Needed: the lower seat of a coil spring on an aluminium suspension arm, 400 a year. The spring is 28 mm outside and 21 inside and presses with up to 336 N. The arm is 24 mm wide there, with a flat top, a counterbore of 16 mm, 3.5 deep, and an 11 mm hole below it. An M8 bolt, fixed to the frame, stands upright through arm, seat and spring. The arm swings 3.5° either way about a pivot that lies 135 mm along from the bolt and 13 mm below the arm's top, and the bolt must not touch the seat. The robot works indoors. The seat is dropped in by hand and the spring keeps it there.

The coil is 4 mm wider than the arm, so it can't stand on the aluminium. A steel flange, 30 mm across and 3 thick, carries the whole wire. A 15.8 mm pilot, 3 long, drops into the counterbore and stays 0.5 mm off its floor, so the flange does the bearing. A 20 mm spigot, 6 long, centres the spring.

The bore follows from the swing. The spigot's top is 22 mm above the pivot, so it moves 22 × sin 3.5° = 1.34 mm sideways, plus 0.25 from the arc: 1.6 mm in all. A 12 mm bore leaves 2 mm round the bolt. At 11 mm it would leave 1.5 and rub.

All of it is round, so it is turned from S235 bar, with the pilot cut in a second chucking, and zinc plated.

The part in CadQuery (millimetres):

```python
"""Spring seat."""

import cadquery as cq

SEAT_D, SEAT_T, SEAT_SPIGOT, SEAT_PILOT, SEAT_BORE = 30, 3, (20, 6), (16, 3), 12  # flange, its thickness, spigot, pilot (turned 0.2 under this width) and bore
LEAD_IN = 0.5

flange = cq.Workplane("XY").circle(SEAT_D / 2).extrude(SEAT_T).edges("%CIRCLE").chamfer(LEAD_IN)

spigot = (
    cq.Workplane("XY", origin=(0, 0, SEAT_T))
    .circle(SEAT_SPIGOT[0] / 2)
    .extrude(SEAT_SPIGOT[1])
    .faces(">Z")
    .edges()
    .chamfer(1)
)

pilot = (
    cq.Workplane("XY")
    .circle((SEAT_PILOT[0] - 0.2) / 2)
    .extrude(-SEAT_PILOT[1])
    .faces("<Z")
    .edges()
    .chamfer(LEAD_IN)
)

result = flange.union(spigot).union(pilot).faces(">Z").workplane().hole(SEAT_BORE)
```
